At each corner of a robot's base, the thin plastic lower shell needs a fixing to the frame. Datum: the robot's middle for x, its cross axis for y, the floor for z. The frame offers a steel tab whose top is at z = 103 and which ends at x = 281; it has M5 threads at x = 272, y = 330 and 350. Caster nuts stand on the same plate out to x = 260.5. The shell is 3 mm thick. Its inner face is at x = 297.2 at that height and leans inward by 1.5 degrees as it rises. Three M5 screws come through 6.5 mm holes in it at z = 121, y = 315, 340 and 365; their far side can't be reached. Keep below z = 150. Allow for a bed bumping the shell: 150 N at the row of screws. Four per robot, so 160 a year.

An angle does this: a foot on the tab and an upright behind the shell. I laser-cut it from 3 mm aluminium 5052 and bend it once, to follow the wall's 1.5 degree lean. A plain right angle would pull the plastic out of shape when the screws are tightened.

The bump gives 150 N × 18 mm = 2,700 N mm. Across the foot at its screw holes, 61 mm of sheet remain, with a section modulus of 92 mm³, so the stress is about 30 MPa.

The bracket is 72 mm wide, which puts 11 mm beside the outer shell screws. The upright ends 12 mm above their row. It carries three clinch nuts, since no spanner gets behind it. The foot ends at x = 263, 2.5 mm short of the caster nuts, and has two 5.5 mm holes. The part is symmetrical and fits all four corners. Tumbling takes off the burrs; it is out of sight and needs no paint.

The model, in CadQuery:

```python
"""Corner bracket. Its origin is on the shell's inner face, level with the foot's underside: x = 297.2, y = 340, z = 103 on the robot."""

import math
import cadquery as cq

HALF_WIDTH = 302
SKIRT_Z = 35
WALL = 3
DRAFT = 1.5
LEAN = math.tan(math.radians(DRAFT))
SLANT = math.hypot(1, LEAN)
CLEAR = {3: 3.4, 4: 4.5, 5: 5.5, 6: 6.6, 8: 9}  # clearance holes
CLINCH = {4: (5.4, 7.9, 2), 5: (6.4, 8.7, 2), 6: (8.7, 11, 4)}  # shank, body, height
CASTER_H = 100
HAT_T = 3
HAT_TOP = CASTER_H + HAT_T
MOUNT_T, MOUNT_R, MOUNT_EDGE = 3, 4, 12

row_z, row = 121, (-25, 0, 25)
bolts, bolt = [(272, -10), (272, 10)], 5
width = 72

mount_x = HALF_WIDTH - (HAT_TOP - SKIRT_Z) * LEAN - WALL * SLANT
heel, rise = 263 - mount_x, row_z - HAT_TOP
tip, half = rise + MOUNT_EDGE, MOUNT_T / 2
tip_x = -half * SLANT - tip * LEAN  # middle of the upright's top end
across = (half / SLANT, half * LEAN / SLANT)  # from the upright's middle to its outer face
inner_x = -MOUNT_T * SLANT - MOUNT_T * LEAN  # inside corner of the bend

section = [
    (heel, 0),
    (0, 0),
    (tip_x + across[0], tip + across[1]),
    (tip_x - across[0], tip - across[1]),
    (inner_x, MOUNT_T),
    (heel, MOUNT_T),
]
bracket = (
    cq.Workplane("XZ")
    .polyline(section)
    .close()
    .extrude(width / 2, both=True)
    .edges("|Z and <X")
    .fillet(5)
    .edges(cq.selectors.NearestToPointSelector((0, 0, 0)))
    .fillet(MOUNT_R + MOUNT_T)
    .edges(cq.selectors.NearestToPointSelector((inner_x, 0, MOUNT_T)))
    .fillet(MOUNT_R)
)

foot_holes = (
    cq.Workplane("XY", origin=(0, 0, MOUNT_T))
    .pushPoints([(x - mount_x, y) for x, y in bolts])
    .circle(CLEAR[bolt] / 2)
    .extrude(-2 * MOUNT_T)
)

# The heads of the shell screws sit on the shell's leaning outer face.
wall_seat = cq.Plane(origin=(WALL * SLANT - rise * LEAN, 0, rise), xDir=(0, 1, 0), normal=(1, 0, LEAN))
wall_holes = (
    cq.Workplane(wall_seat)
    .pushPoints([(y, 0) for y in row])
    .circle(CLINCH[5][0] / 2)
    .extrude(-(WALL + 2 * MOUNT_T))
)

result = bracket.cut(foot_holes).cut(wall_holes)
```
